For rope and bait, a pocket tool's handle carries a long blade that turns 180° on a 4.85 mm journal and may not lock; its cutting edge may be 76 mm at most. From that pivot, with x to the open tip and y away from the channel's floor, a 1.2 mm spring tongue runs from (-20.5, -6) to x = 2.96 and presses toward the pivot with about 50 N; three shorter implements beside the blade, on the same journal, share it. Shut, the blade lies between a 0.2 mm shim on the wall and folded jaws 2.3 mm from that shim, under a rim 8.5 mm above the pivot and short of a boss of R5.1 at 88 mm; a 16 mm long finger notch in the wall, 41 mm out, reaches down to 3.8 mm above the pivot. It must take 200 N at 41 mm, open by thumbnail and survive wet use; 200,000 are needed a year.

With no lock allowed, the base must do two jobs. A heel of R5.9 pushes the tongue out about 0.5 mm between two lower seats, so the blade snaps open and shut. Open, a step 3 mm past the pivot meets the tongue's end and takes 8,200 N mm / 6.0 mm = 1,370 N; its root has a 0.5 mm radius.

The blade is blanked from 1.8 mm 420 stainless, which leaves 0.5 mm to the jaws, and hardened to 53 HRC. It reaches 76 mm from the pivot, with about 62 mm of edge. Both sides are ground at 4.3° down to 0.3 mm, then sharpened at 20° a side.

Shut, a kick 13.3 mm from the pivot rests on the tongue and keeps the edge over 1 mm clear of it. The nail nick, 17 mm long and 0.8 mm deep, is cut while the steel is soft, on the face that shows in the notch.

CAD program (OpenSCAD, mm):

```openscad
// Large knife.

$fn = 96;
FINE = 720;      // $fn of the large radii
ARC_STEPS = 32;  // facets of a round corner
EPS = 0.01;

FLOOR_Y = -7;
REAR_PIN = [88, -1];
REAR_ROOT = 67.5;
REAR_RIVET = [5, 4];
// base
CAM_R = 5.9;
STEP_X = 3;
SPINE = -6.9;
BASE_HOLLOW = 0.15;
// the step's round root lies above the tongue's end
STEP_ROOT = 4.6;
STEP_R = 0.5;
// the heel's corners on the tongue; the open one lifts it off the shut neighbours and takes all its force
OPEN_ARM = 2.1;
SHUT_ARM = 2.6;
SWING = [0, 180];
KICKS = [13.3, 1];
KNIFE_T = 1.8;
KNIFE_EDGE = [[15.7, 4.5], [63.5, 2.7, 47], [75.6, -5.6]];
KNIFE = [each KNIFE_EDGE, [75.4, -6.2], [55, -8.6, 100], [29, -7.2, 150]];
KNIFE_LAND = 0.3;
KNIFE_GRIND = 4.3;
EDGE_ANGLE = 20;
KNIFE_NICK = [44.5, -6.4, 17, 3];
NICK_DEPTH = 0.8;
NICK_R = 0.5;
OPEN_CORNER = [-OPEN_ARM, -sqrt(pow(CAM_R, 2) - pow(OPEN_ARM, 2))];
SHUT_CORNER = [SHUT_ARM, -sqrt(pow(CAM_R, 2) - pow(SHUT_ARM, 2))];
PIN_HEIGHT = REAR_PIN[1] - FLOOR_Y;
REAR_L = REAR_PIN[0] - REAR_ROOT;

function xy(c) = [c[0], c[1]];
function unit(v) = v / norm(v);

function turned(corner, angle) =
    let (x = corner[0], y = corner[1], c = cos(angle), s = sin(angle))
    [x * c - y * s, x * s + y * c, if (len(corner) == 3) corner[2]];

// The arc of radius r that rounds corner b between a and c.
function arc(a, b, c, r) =
    let (
        u = unit(b - a),
        v = unit(c - b),
        turn = atan2(cross(u, v), u * v),
        start = b - u * r * tan(abs(turn) / 2),
        centre = start + sign(turn) * r * [-u[1], u[0]]
    )
    [for (i = [0:ARC_STEPS]) centre + turned(start - centre, turn * i / ARC_STEPS)];

// The points of an outline; a corner's third number is its radius.
function rounded(corners) =
    let (n = len(corners))
    [for (i = [0:n - 1])
        let (c = corners[i])
        each len(c) == 3
            ? arc(xy(corners[(i + n - 1) % n]), xy(c), xy(corners[(i + 1) % n]), c[2])
            : [c]];

// What the wheel takes off along an edge that has the metal on its right: from height z to the face at top.
// The edge has one round corner and runs on 1 mm past its last point.
module bevel(corners, z, angle, top) {
    side = top > z ? 1 : -1;
    slope = side * tan(angle);
    out = top + side * 0.05;
    width = (out - z) / slope;

    start = xy(corners[0]);
    corner = xy(corners[1]);
    last = xy(corners[2]);
    r = corners[1][2];
    u = unit(corner - start);
    v = unit(last - corner);
    u_angle = atan2(u[1], u[0]);
    v_angle = atan2(v[1], v[0]);
    reach = r * tan((u_angle - v_angle) / 2);
    centre = corner - u * reach + r * [u[1], -u[0]];

    // The upright inner wall keeps the curved cutter distinctly concave, so that it isn't taken for its hull.
    module section()
        polygon([
            [-0.5, z - 0.5 * slope],
            [width, out],
            [width, out + side],
            [-0.5, out + side]
        ]);

    module straight(from, to)
        translate([to[0], to[1], 0])
            rotate([90, 0, atan2(to[1] - from[1], to[0] - from[0]) - 90])
                linear_extrude(norm(to - from))
                    section();

    union() {
        straight(start, corner - u * (reach - EPS));
        translate([centre[0], centre[1], 0])
            rotate(v_angle + 90)
                rotate_extrude(angle = u_angle - v_angle, $fn = FINE)
                    translate([r, 0])
                        mirror([1, 0])
                            section();
        straight(corner + v * (reach - EPS), last + v);
    }
}

function nick_radius(nick) = (pow(nick[2] / 2, 2) + pow(NICK_DEPTH, 2)) / (2 * NICK_DEPTH);

// Across a nail nick, as [depth, y]: a steep wall, a round root and a slope that runs out toward the edge.
function nick_section(nick) =
    let (
        y = nick[1],
        slope = NICK_DEPTH / (nick[3] - NICK_R),
        corner = NICK_DEPTH + slope * NICK_R + NICK_R * (sqrt(1 + pow(slope, 2)) - 1)
    )
    [[-0.2, y], [corner, y, NICK_R], [-0.2, y + (corner + 0.2) / slope]];

module nail_nick(nick, face_z) {
    face_r = nick_radius(nick) - NICK_DEPTH;
    translate([nick[0], 0, face_z + face_r])
        rotate([-90, 0, 0])
            rotate(90 - 20)
                rotate_extrude(angle = 40, $fn = FINE)
                    translate([face_r, 0])
                        polygon(rounded(nick_section(nick)));
}

// A point on the rear tongue as the shut implements hold it, from the pivot in the handle's axes.
function on_tongue(x, hollow = 0) =
    [x, hollow - PIN_HEIGHT + (PIN_HEIGHT + SHUT_CORNER[1]) * (REAR_L + x) / (REAR_L + SHUT_ARM)];

// An implement's outline on its base: a round heel between the shut seat with its kick and the open seat with its step.
module implement(corners, thickness) {
    opened = SWING[0];
    shut = SWING[1];
    kick = KICKS[0];
    kick_r = KICKS[1];
    shut_seat = [
        for (c = [SHUT_CORNER, on_tongue(-STEP_X, BASE_HOLLOW), [each on_tongue(-kick), kick_r]])
            turned(c, -shut)
    ];
    open_seat = [
        for (c = [[STEP_X, SPINE, 0.3], [STEP_X, -STEP_ROOT, STEP_R], OPEN_CORNER])
            turned(c, -opened)
    ];
    heel_start = open_seat[2];
    heel_end = shut_seat[0];
    heel_angle = 360 + atan2(heel_start[1], heel_start[0]) - atan2(heel_end[1], heel_end[0]);
    heel_steps = 48;
    heel = [for (i = [1:heel_steps - 1]) turned(heel_start, -heel_angle * i / heel_steps)];

    difference() {
        translate([0, 0, -thickness / 2])
            linear_extrude(thickness)
                polygon(rounded(concat(shut_seat, corners, open_seat, heel)));
        cylinder(h = 2 * thickness, r = REAR_RIVET[0] / 2, center = true);
    }
}

module knife() {
    difference() {
        implement(KNIFE, KNIFE_T);
        nail_nick(KNIFE_NICK, KNIFE_T / 2);
        for (side = [1, -1]) {
            bevel(KNIFE_EDGE, side * KNIFE_LAND / 2, KNIFE_GRIND, side * KNIFE_T / 2);
            bevel(KNIFE_EDGE, side * 0.02, EDGE_ANGLE, side * KNIFE_LAND);
        }
    }
}

knife();
```
